This cap closes the right end of an air cylinder and also leads air into it. Take the bore's axis on the housing's end face as datum. The bore is 40 mm, and the piston stops 5.3 mm inside the face. A 4 mm air passage comes out of the same face, 21.5 mm to the front and 11 mm down, and its air has to reach the chamber behind the piston. Four M5 screws go in at ±21 mm across and ±24 mm up. The housing's end is 52 mm wide and 60 mm high, with a pad in front reaching 36.5 mm from the axis. The pad runs from 28.5 mm below the axis to 16.5 mm above it, and a ledge 28.5 mm from the axis goes on up to 19 mm. The back bulges to 28.5 mm over the middle 37 mm of its height. One 46 x 2 O-ring is available for sealing. Pressure is 8 bar, with acid fumes outside. We need 5,000 a year, and 5,000 mirror images for the left end.

I die cast it in A380, since the air channel, ring groove and spigot would be slow to mill from solid, and the mirror image can share the die as a second cavity. Upright walls on the spigot and the ring groove would drag in the die, so both have 2° of draft, which brings the spigot's tip to 39.5 mm and the groove's floor to 2.6 mm. Powder coating keeps the fumes off. The spigot, the groove and the face against the housing are masked, since 0.08 mm of powder would fill more than half the gap where the spigot fits closest.

A spigot of 39.8 mm at its root enters the bore by 4.5 mm and stays 0.8 mm clear of the piston. A channel 4 mm wide and 1.5 mm deep runs from the passage through a notch in the spigot into the chamber. One ring seals both: its groove follows the bore and swings out in a lobe round the passage.

The sealed area is about 1,800 mm², so 8 bar lifts the cap with 1.4 kN, or 360 N a screw. The plate is 7 mm thick at the screws. The middle is a hollow dome with a 3 mm wall; even reckoned as a flat plate it sees 0.75 x 0.8 x (16.5 / 3)² = 18 MPa. A thin lip covers the end of the pad.

The part in build123d (millimetres):

```python
"""End cap. The origin is the bore's axis on the housing's end face, with x down, y to the back and z outward.

AXIS_Z, PASSAGE_Z, LEDGE_Z, CAP_RIB_Z, PAD_FROM and PAD_TO are heights above the housing's base, 30 mm below the axis.
"""

import math
from build123d import *

LEAD_IN = 0.5
HOUSING_H = 60
SIDE = 26
PAD_FROM, PAD_TO, LEDGE_Z = 1.5, 46.5, 49
PAD_Y = 36.5
BACK_Y = 28.5
AXIS_Z = HOUSING_H / 2
AIR_D, PASSAGE_Y, PASSAGE_Z = 4, -21.5, 19
CAP_SCREWS = (42, 48)  # across and up
CAP_T, CAP_WAIST_T, CAP_WAIST_HALF, CAP_BULGE_HALF = 7, 5.5, 15, 15
CAP_LIP_T, CAP_RIB_Z, CAP_RIB_W, CAP_RIB_Y = 3.5, 22, 5, 32  # the lip covers the end of the solenoid pad; the rib lies over the air channel
DOME_D, DOME_H, DOME_EDGE = 39, 13.5, 5.5
DOME_WALL = 3
CAP_SPIGOT_D, CAP_SPIGOT_L, CAP_HOLLOW_D = 39.8, 4.5, 33
CAP_GROOVE_W = 2.7
CAP_GROOVE_H = 1.5
CHANNEL_H = 1.5
CAP_RING_R, LOBE_R, LOBE_AT = 23.2, 7.3, 21.5  # the ring's middle line runs round the bore and, in a lobe, round the passage
LOBE_ANGLE = math.degrees(math.atan2(PASSAGE_Y, AXIS_Z - PASSAGE_Z))
LOBE_HALF = math.degrees(math.acos((CAP_RING_R - LOBE_R) / LOBE_AT))
CAP_HOLE = 5.6
DRAFT = math.tan(math.radians(2))  # of the spigot and the ring's groove


def half_section(points, plane=Plane.XZ):
    """A polygon to revolve: (r, z) about Z, or (x, r) about X on Plane.XY."""
    with BuildSketch(plane) as section:
        Polygon(*points, align=None)
    return section.sketch


def corners(width, height):
    return [(sx * width / 2, sy * height / 2) for sx, sy in ((1, 1), (-1, 1), (-1, -1), (1, -1))]


def rounded_outline(plane, points):
    with BuildSketch(plane) as outline:
        Polygon(*[p[:2] for p in points], align=None)
        for u, v, radius in points:
            fillet(outline.vertices().sort_by_distance((u, v, 0))[0], radius)
    return outline.sketch


def cap_plate():
    """The right cap without its spigot; x runs down the housing."""
    step, ledge = BACK_Y - SIDE, AXIS_Z - LEDGE_Z
    back = [(AXIS_Z, SIDE, 3), (CAP_BULGE_HALF + 2 * step, SIDE, 2), (CAP_BULGE_HALF, BACK_Y, 2), (-CAP_BULGE_HALF, BACK_Y, 2), (-CAP_BULGE_HALF - 2 * step, SIDE, 2), (-AXIS_Z, SIDE, 3)]
    front = [(-AXIS_Z, -SIDE, 3), (ledge, -SIDE, 1.5), (ledge + 1.5, -BACK_Y, 2), *[(x, -y, radius) for x, y, radius in back[2::-1]]]
    with BuildPart() as plate:
        extrude(rounded_outline(Plane.XY, back + front), amount=CAP_T, taper=2)
        fillet(plate.faces().sort_by(Axis.Z)[-1].edges(), 1)
        # Thinner between the screw bosses
        with BuildSketch(Plane.XZ):
            rise = CAP_T - CAP_WAIST_T
            Polygon((rise - CAP_WAIST_HALF, CAP_WAIST_T), (CAP_WAIST_HALF - rise, CAP_WAIST_T), (CAP_WAIST_HALF + 1, CAP_T + 1), (-CAP_WAIST_HALF - 1, CAP_T + 1), align=None)
        extrude(amount=BACK_Y, both=True, mode=Mode.SUBTRACT)
        # Dome
        with BuildSketch(Plane.XZ) as dome:
            Polygon((0, 1), (DOME_D / 2 + 0.5, 1), (DOME_D / 2 - 1, DOME_H - 0.8), (0, DOME_H), align=None)
            fillet(dome.vertices().sort_by_distance((DOME_D / 2, DOME_H, 0))[0], DOME_EDGE)
        revolve(axis=Axis.Z)
        cone = [f for f in plate.faces().filter_by(GeomType.CONE) if f.bounding_box().size.X > DOME_D - 1][0]
        fillet([e for e in cone.edges() if e.bounding_box().max.Z < CAP_T + 0.01], 0.8)
        # Lip over the end of the solenoid pad
        with BuildPart() as lip:
            with BuildSketch():
                with Locations((AXIS_Z - (PAD_FROM + PAD_TO) / 2, -PAD_Y)):
                    RectangleRounded(PAD_TO - PAD_FROM, PAD_Y - SIDE + 3, 1.5, align=(Align.CENTER, Align.MIN))
            extrude(amount=CAP_LIP_T, taper=2)
            fillet(lip.faces().sort_by(Axis.Z)[-1].edges(), 0.8)
        # Rib over the air channel
        with BuildPart() as rib:
            with BuildSketch(Plane.XY.offset(1)):
                with Locations((AXIS_Z - CAP_RIB_Z, -CAP_RIB_Y)):
                    RectangleRounded(CAP_RIB_W, CAP_RIB_Y - DOME_D / 2 + CAP_RIB_W + 1, 2, align=(Align.CENTER, Align.MIN))
            extrude(amount=CAP_T - 1, taper=2)
            fillet(rib.faces().sort_by(Axis.Z)[-1].edges(), 0.8)
        with BuildSketch():
            with Locations(*corners(*CAP_SCREWS[::-1])):
                Circle(CAP_HOLE / 2 + 0.25)
        extrude(amount=CAP_T, taper=2, mode=Mode.SUBTRACT)
    return plate.part


def cap_hollow():
    with BuildSketch(Plane.XZ) as hollow:
        Polygon((0, -CAP_SPIGOT_L - 1), (CAP_HOLLOW_D / 2, -CAP_SPIGOT_L - 1), (CAP_HOLLOW_D / 2 - 0.8, DOME_H - DOME_WALL - 0.6), (0, DOME_H - DOME_WALL), align=None)
        fillet(hollow.vertices().sort_by_distance((CAP_HOLLOW_D / 2, DOME_H, 0))[0], DOME_EDGE - DOME_WALL)
    return hollow.sketch


def cap_channel():
    """Leads the air from the passage, through a notch in the spigot, into the end chamber."""
    inner, outer = CAP_HOLLOW_D / 2 - AIR_D, math.hypot(PASSAGE_Y, AXIS_Z - PASSAGE_Z)
    with BuildPart() as channel:
        with BuildSketch(Plane.XY.offset(CHANNEL_H)):
            with PolarLocations((inner + outer) / 2, 1, LOBE_ANGLE):
                SlotCenterToCenter(outer - inner, AIR_D)
        extrude(amount=-CHANNEL_H - CAP_SPIGOT_L - 1, taper=-3)
    return channel.part


def cap_ring_line(offset=0):
    """The middle line of the cap's ring, or a line so far outside it; its lobe points along X."""
    with BuildLine() as line:
        round_bore = CenterArc((0, 0), CAP_RING_R + offset, LOBE_HALF, 360 - 2 * LOBE_HALF)
        lobe = CenterArc((LOBE_AT, 0), LOBE_R + offset, -LOBE_HALF, 2 * LOBE_HALF)
        Line(round_bore @ 1, lobe @ 0)
        Line(lobe @ 1, round_bore @ 0)
    return line.wire()


def cap_groove():
    """The ring's groove, which narrows toward its floor so that it leaves the die."""
    with BuildPart() as groove:
        for way, mode in ((1, Mode.ADD), (-1, Mode.SUBTRACT)):
            for z in (0, CAP_GROOVE_H):
                with BuildSketch(Plane.XY.offset(z)):
                    add(Face(cap_ring_line(way * (CAP_GROOVE_W / 2 - z * DRAFT))), rotation=LOBE_ANGLE)
            loft(mode=mode)
    return groove.part


r = CAP_SPIGOT_D / 2
tip = r - (CAP_SPIGOT_L - LEAD_IN) * DRAFT
with BuildPart() as cap:
    add(cap_plate())
    revolve(half_section([(0, -CAP_SPIGOT_L), (tip - LEAD_IN, -CAP_SPIGOT_L), (tip, LEAD_IN - CAP_SPIGOT_L), (r, 0), (0, 0)]), Axis.Z)
    revolve(cap_hollow(), Axis.Z, mode=Mode.SUBTRACT)
    add(cap_channel(), mode=Mode.SUBTRACT)
    add(cap_groove(), mode=Mode.SUBTRACT)

result = cap.part
```
